Each finger drive of a prosthetic hand has a motor standing beside a lead screw, 11 mm from axis to axis, and this piece takes the motor's turning to the screw one to one. Heights count downward from the underside of the motor plate. The motor's 3 mm shaft has a flat 1 mm from its centre and ends at 7 mm. The screw's own steel gear, module 0.5 with 22 teeth, lies from 3.2 to 5.7 mm; above it a thrust bearing 12 mm in diameter sits round the screw. The peak torque is 0.13 N m at up to about 1,040 rpm, in both directions, with grease. Fitters must be able to take the piece off to change a motor. The hand needs four of them, so 400 a year.

One to one at 11 mm centres fixes the teeth: 22 at module 0.5, 12 mm over the tips. At the height of the thrust bearing they would foul it, since 6 + 6 mm is more than 11. The teeth therefore sit at the lower end of a hub 3 mm long, which starts 0.2 mm under the plate. The hub's 7.5 mm diameter passes the bearing with 1.2 mm to spare.

The tooth load is 0.13 N m ÷ 5.5 mm = 24 N. On a face 2.5 mm wide that bends a tooth with about 60 MPa, so free-cutting brass is strong enough. It also runs well on a steel gear and is quick to hob.

An M2 set screw in the hub bears on the shaft's flat, so the gear comes off with one key. A press fit would load the motor's small bearings at every change. The blank is turned with its bore, the teeth are hobbed, and the screw hole is drilled in a jig.

The model, in FreeCAD:

```python
"""Spur gear. A set screw holds it on the flat of the gearmotor's shaft.

z counts downward from the hub's upper end, which lies 0.2 mm under the motor plate.
"""

import math
import FreeCAD as App
import Part
from FreeCAD import Vector

Y = Vector(0, 1, 0)
Z = Vector(0, 0, 1)
RUN = 0.03
LEAD_IN = 0.3
SHAFT_D = 3
SHAFT_L = 9
MODULE = 0.5
TEETH = 22
BACKLASH = 0.04
GEAR_W = 2.5
HUB_D = 7.5
HUB_L = 3


def seat(at, way, d, depth, size=LEAD_IN):
    bore = Part.makeCylinder(d / 2, depth, at, way)
    lead_in = Part.makeCone(d / 2 + size, d / 2 - size, 2 * size, at, way)
    return bore.fuse(lead_in)


def gear_teeth(z):
    pitch_r = MODULE * TEETH / 2
    base, root, tip = pitch_r * math.cos(math.radians(20)), pitch_r - 1.25 * MODULE, pitch_r + MODULE

    def involute(r):
        return math.sqrt((r / base) ** 2 - 1) - math.acos(base / r)

    def flank(r, side, tooth):
        half = (math.pi * MODULE / 2 - BACKLASH) / (2 * pitch_r) + involute(pitch_r) - involute(max(r, base))
        angle = side * half + 2 * math.pi * tooth / TEETH
        return Vector(r * math.cos(angle), r * math.sin(angle), z)

    def line(a, b):
        return Part.LineSegment(a, b).toShape()

    def spline(points):
        curve = Part.BSplineCurve()
        curve.interpolate(points)
        return curve.toShape()

    radii = [base + (tip - base) * k / 3 for k in range(4)]
    edges = []
    for k in range(TEETH):
        edges += [
            line(flank(root, -1, k), flank(base, -1, k)),
            spline([flank(r, -1, k) for r in radii]),
            line(flank(tip, -1, k), flank(tip, 1, k)),
            spline([flank(r, 1, k) for r in reversed(radii)]),
            line(flank(base, 1, k), flank(root, 1, k)),
            line(flank(root, 1, k), flank(root, -1, (k + 1) % TEETH)),
        ]
    return Part.Face(Part.Wire(edges))


part = gear_teeth(HUB_L).extrude(Z * GEAR_W)
part = part.fuse(Part.makeCylinder(HUB_D / 2, HUB_L)).removeSplitter()
part = part.cut(seat(Vector(0, 0, 0), Z, SHAFT_D + RUN, SHAFT_L))
part = part.cut(Part.makeCylinder(2 / 2, HUB_D, Vector(0, 0, HUB_L / 2), Y))

result = part.removeSplitter()
Part.show(result)
```
